We need the rocking beam that shares a driverless truck's rear load between two swivel casters on uneven concrete. 300 a year.

Take the pivot pin's axis as datum; it runs lengthwise.
- Pin: 12 mm, held in two lugs 42.6 mm apart. It runs in two bought flanged polymer bushes, 14 mm outside, 17 long, with collars 1 mm thick.
- Two caster plates get fixed to the beam. Their undersides are 12.25 mm above the axis, their inner edges 22 mm from the centreline. The swivels are 100 mm out, and the wheels trail 20 mm any way.
- The support leg's flat top is 11.7 mm below the axis and, under the beam, 96 mm wide about the centreline.
- A fork bar, 25.4 mm wide on the centreline, comes down to 12.25 mm above the axis.

Load on the pin: 3.5 kN. One caster must be able to stand 6 mm higher than the other, but not more than 7.

The height is nearly used up: 11.7 mm below the pin and 12.25 above. A plain block fits, so I saw it from 50 × 25 S355 flat bar, 88 across, mill it to 40 long and 22.5 high, and weld the caster plates on top. The bush bore is reamed after welding, because welding would pull it out of line.

The underside sits 1.45 mm above the leg. At 44 mm from the centre that stops the beam at 1.9°, or 6.6 mm between the casters, so it needs no separate stop.

A relief 32 wide and 2 deep keeps the middle clear of the fork bar. That leaves 20.5 mm of height with a 14 mm bore through it, the weakest section: 40 × (20.5³ − 14³) / 12 / 10.25 = 1,910 mm³. With both wheels trailing outward, 1.75 kN × 120 mm = 210 N·m gives 110 MPa, well under S355's yield.

With two 1 mm collars, the 40 mm length leaves 0.6 mm of end play between the lugs. A 40 mm bar as rolled may be 0.75 mm over and would jam there, so both end faces are milled.

The model, in FreeCAD:

```python
"""Equaliser."""

import FreeCAD as App
import Part
from FreeCAD import Vector

CASTER_H = 63
BEAM, BEAM_Z, BEAM_RELIEF = (40, 88), 40.5, (32, 2)  # its middle: along and across, underside, and the way for the fork's spine
BEAM_TOP = CASTER_H - BEAM_RELIEF[1]
BEAM_PIN_Z = (BEAM_Z + BEAM_TOP) / 2
BEAM_BUSH = (14, 17)
AFT = Vector(1, 0, 0)


def make_equaliser():
    """Shares the load between the leg casters, so that both drive wheels keep theirs on a twisted floor; the origin is on its pin."""
    long, wide = BEAM
    relief_wide, relief_deep = BEAM_RELIEF
    beam = Part.makeBox(long, wide, CASTER_H - BEAM_Z,
                        Vector(-long / 2, -wide / 2, BEAM_Z - BEAM_PIN_Z))
    relief = Part.makeBox(long, relief_wide, relief_deep,
                          Vector(-long / 2, -relief_wide / 2, BEAM_TOP - BEAM_PIN_Z))
    pin_bore = Part.makeCylinder(BEAM_BUSH[0] / 2, long, Vector(-long / 2, 0, 0), AFT)
    return beam.cut(relief).cut(pin_bore).removeSplitter()


result = make_equaliser()
Part.show(result)
```
